A spray gun's polypropylene paint cup needs a connecting piece in its neck, by which it is screwed on and off by hand or spanner for every colour. From the underside of the neck, which is 26 mm wide and 12 mm high to the cup's floor, the gun's M16 x 1.5 male thread rises to a flat 13.8 mm tip at 4.6 mm, above a 21 mm collar at -6.6 mm; an HDPE ring, 15.1 mm outside and 1.5 mm thick, seals on that tip, and an 8.8 mm strainer stands up through it. It carries about 1 kg of cup and paint whose centre lies some 90 mm up, is washed in thinner, and is wanted 30,000 times a year.

A thread used at every colour change shouldn't be plastic. I turn the connector from 22 mm hexagon brass bar and let the cup be moulded round it.

The hexagon stays outside, 6 mm high, for hand or spanner. It ends 0.6 mm above the gun's collar, so the seal takes the clamping force and not the hexagon. Above it a 20 mm barrel fills the neck up to the cup's floor and leaves about 3 mm of plastic round it. A groove 2 mm wide and 1 mm deep holds the barrel lengthwise. A knurl, not drawn, takes the torque.

Inside, the bore ends in a flat floor 1.4 mm above the gun's tip, which squeezes the 1.5 mm seal by 0.1 mm. A 15.3 mm recess behind the thread lets the seal snap in, so it stays with the cup. The 10 mm outlet clears the strainer.

CAD program (FreeCAD, mm):

```python
"""Cup connector."""

import math

import FreeCAD as App
import Part
from FreeCAD import Vector

M16 = (16, 1.5)

CONNECTOR_H = 6
CONNECTOR_FLOOR = 6  # it clamps the seal, while the hexagon stays clear of the collar
SEAL_GROOVE = (15.3, CONNECTOR_FLOOR - 1.6, CONNECTOR_FLOOR)  # diameter, from, to: the seal snaps in behind the thread


def flats(across, z0, z1):
    """A length of hexagon bar, its lower end chamfered (at about 33 degrees on 22 mm bar)."""
    profile = Part.makePolygon([
        Vector(0, 0, z0),
        Vector(across / 2 - 0.2, 0, z0),
        Vector(0.6 * across, 0, z0 + 0.07 * across),
        Vector(0.6 * across, 0, z1),
        Vector(0, 0, z1),
        Vector(0, 0, z0),
    ])
    turned = Part.Face(profile).revolve(Vector(0, 0, 0), Vector(0, 0, 1), 360)

    r = across / 2 / math.cos(math.radians(30))
    corners = [
        Vector(r * math.cos(math.radians(a)), r * math.sin(math.radians(a)), z0)
        for a in range(0, 360, 60)
    ]
    hexagon = Part.Face(Part.makePolygon(corners + corners[:1]))
    bar = hexagon.extrude(Vector(0, 0, z1 - z0))
    return bar.common(turned)


def land(d, z0, z1):
    """A plain diameter."""
    return Part.makeCylinder(d / 2, z1 - z0, Vector(0, 0, z0))


def groove(d, root, z, width):
    """The ring that a groove takes off a plain diameter."""
    return land(d + 2, z, z + width).cut(land(root, z, z + width))


d, pitch = M16

connector = flats(22, -CONNECTOR_H, 0).fuse(land(20, 0, 12))
connector = connector.cut(groove(20, 18, 7, 2))
# an inside thread that runs out in its tap drill's hole
connector = connector.cut(land(d, -CONNECTOR_H, 3.6))
connector = connector.cut(land(d - pitch, -CONNECTOR_H, CONNECTOR_FLOOR))
connector = connector.cut(land(10, -CONNECTOR_H, 12))
connector = connector.cut(land(*SEAL_GROOVE))

result = connector.removeSplitter()
Part.show(result)
```
